Sixty sheets make the 30 mm stator stack of a two-phase, 200-step motor; 59 of them are this part, so 590,000 a year. All positions are from the centre line.

The rotor is 25.9 mm in diameter with 50 teeth and needs a 0.05 mm gap all round. There are eight coils, one to a pole. Each takes 2.3 mm radially and 2.6 mm to either side of its pole, over 1 mm of insulation, and is wound in place with a 1.1 mm needle. Four M3 screws on a 31 mm square pass through the stack. End caps centre on the stack with 25.99 mm spigots in its finished bore; their corner lugs, bored to 50.6 mm, reach round it with play, and the frame is 42.3 mm square. The field alternates at up to 1,260 Hz. The stack must hold together by itself while its bore is finished.

Hundreds of thousands of flat, identical sheets call for a progressive die, in 0.5 mm M400-50A. Thin sheet keeps eddy losses down at 1,260 Hz. A stamped edge can't hold a 0.05 mm gap over sixty sheets, so the 26 mm bore is honed as a stack. The die punches it at 25.9 mm, which leaves 0.05 mm a side to hone. Punched at 26 mm, it would leave nothing, and honing would widen the gap. The slots and tooth gaps are set out from the finished bore. The designer of the stack's end sheet is asked for the same 25.9 mm bore.

Each pole has six teeth at the rotor's pitch of 7.2°, cut by gaps 1 mm wide and, once honed, 0.6 mm deep. A tooth is about 0.63 mm wide, so six make 3.8 mm; the pole's neck is 4.4 mm, and the teeth saturate first. The slot runs from 14.7 to 19 mm, which is the coil plus insulation on both sides, and leaves a 2 mm yoke at the flats. Its mouth is 1.4 mm, for the needle.

Eight half-sheared dimples, 1.5 mm across and 0.25 mm high, lock each sheet to the next. The plate is 42 mm square, with corners on 50.2 mm to fit inside the lugs.

CAD program (CadQuery, mm):

```python
"""Stator lamination."""

from math import cos, radians, sin
import cadquery as cq

HOLE_SQUARE = 31
TIE_HOLE_D = 3.4
SHEET = 0.5
STATOR_W, STATOR_CORNER_D, STATOR_BLEND_R = 42, 50.2, 2.5
STATOR_BORE, POLES, POLE_TEETH = 26, 8, 6
PUNCHED_BORE = 25.9  # leaves 0.05 a side to hone; STATOR_BORE is the finished size
SHOE_Y, YOKE_Y, NECK_W, SLOT_MOUTH, SLOT_R = 14.7, 19, 4.4, 1.4, 0.25  # the neck is wider than the pole's teeth together
GAP_W, GAP_DEPTH, GAP_R = 1, 0.6, 0.25  # the gaps between teeth, which leave a tooth 0.39 of its pitch
DIMPLE_D, DIMPLE_H, STATOR_DIMPLE_AT = 1.5, 0.25, (11.6, 18.6)  # half-sheared interlocks
ROTOR_TEETH = 50
TOOTH_ANGLE = 360 / ROTOR_TEETH
TIE_HOLES = [(sx * HOLE_SQUARE / 2, sy * HOLE_SQUARE / 2) for sx, sy in ((1, 1), (-1, 1), (-1, -1), (1, -1))]


def turned(point, angle):
    """A point of the plane, turned about the centre line."""
    c, s = cos(radians(angle)), sin(radians(angle))
    return (point[0] * c - point[1] * s, point[0] * s + point[1] * c)


STATOR_DIMPLES = [turned((side * STATOR_DIMPLE_AT[0], STATOR_DIMPLE_AT[1]), 90 * k) for k in range(4) for side in (1, -1)]
STATOR_GAP_ANGLES = [360 * p / POLES + (k - (POLE_TEETH - 2) / 2) * TOOTH_ANGLE for p in range(POLES) for k in range(POLE_TEETH - 1)]
STATOR_SLOT_ANGLES = [360 * (p + 0.5) / POLES for p in range(POLES)]


def mouth_edge(y):
    """The point at that height of a pole where the slot's mouth, carried on outward, passes it."""
    half = radians(180 / POLES)
    return (y, (y * sin(half) - SLOT_MOUTH / 2) / cos(half))


def slot_wall(inset):
    """The wall of the slot that is centred on +x, inset from the steel: shoe, neck, yoke, neck, shoe."""
    shoe, neck, yoke = SHOE_Y + inset, NECK_W / 2 + inset, YOKE_Y - inset
    side = [turned(p, -180 / POLES) for p in (mouth_edge(shoe), (shoe, neck), (yoke, neck))]
    return [*side, (yoke / cos(radians(180 / POLES)), 0), *[(x, -y) for x, y in reversed(side)]]


def slot_outline():
    """A winding slot with its mouth, which opens into the bore."""
    inside = STATOR_BORE / 2 - GAP_DEPTH
    return [(inside, -SLOT_MOUTH / 2), *slot_wall(0), (inside, SLOT_MOUTH / 2)]


def around(body, angles):
    """Copies of a body, turned about the centre line to each angle."""
    turns = [cq.Location((0, 0, 0), (0, 0, 1), angle) for angle in angles]
    return cq.Workplane("XY").pushPoints(turns).eachpoint(lambda loc: body.val().moved(loc))


def stator_blank():
    return (
        cq.Workplane("XY")
        .rect(STATOR_W, STATOR_W)
        .extrude(SHEET)
        .intersect(cq.Workplane("XY").circle(STATOR_CORNER_D / 2).extrude(SHEET))
        .edges("|Z")
        .fillet(STATOR_BLEND_R)
    )


def stator_plate():
    slot = cq.Workplane("XY").polyline(slot_outline()).close().extrude(SHEET).edges("|Z").fillet(SLOT_R)
    gap = (
        cq.Workplane("XY")
        .center(STATOR_BORE / 2, 0)
        .rect(2 * GAP_DEPTH, GAP_W)
        .extrude(SHEET)
        .edges("|Z")
        .fillet(GAP_R)
    )
    bore = cq.Workplane("XY").circle(PUNCHED_BORE / 2).extrude(SHEET)
    tie_holes = cq.Workplane("XY").pushPoints(TIE_HOLES).circle(TIE_HOLE_D / 2).extrude(SHEET)
    return (
        stator_blank()
        .cut(bore)
        .cut(around(slot, STATOR_SLOT_ANGLES))
        .cut(around(gap, STATOR_GAP_ANGLES))
        .cut(tie_holes)
    )


dimples = cq.Workplane("XY").pushPoints(STATOR_DIMPLES).circle(DIMPLE_D / 2).extrude(DIMPLE_H)

result = stator_plate().cut(dimples).union(dimples.translate((0, 0, SHEET)))
```
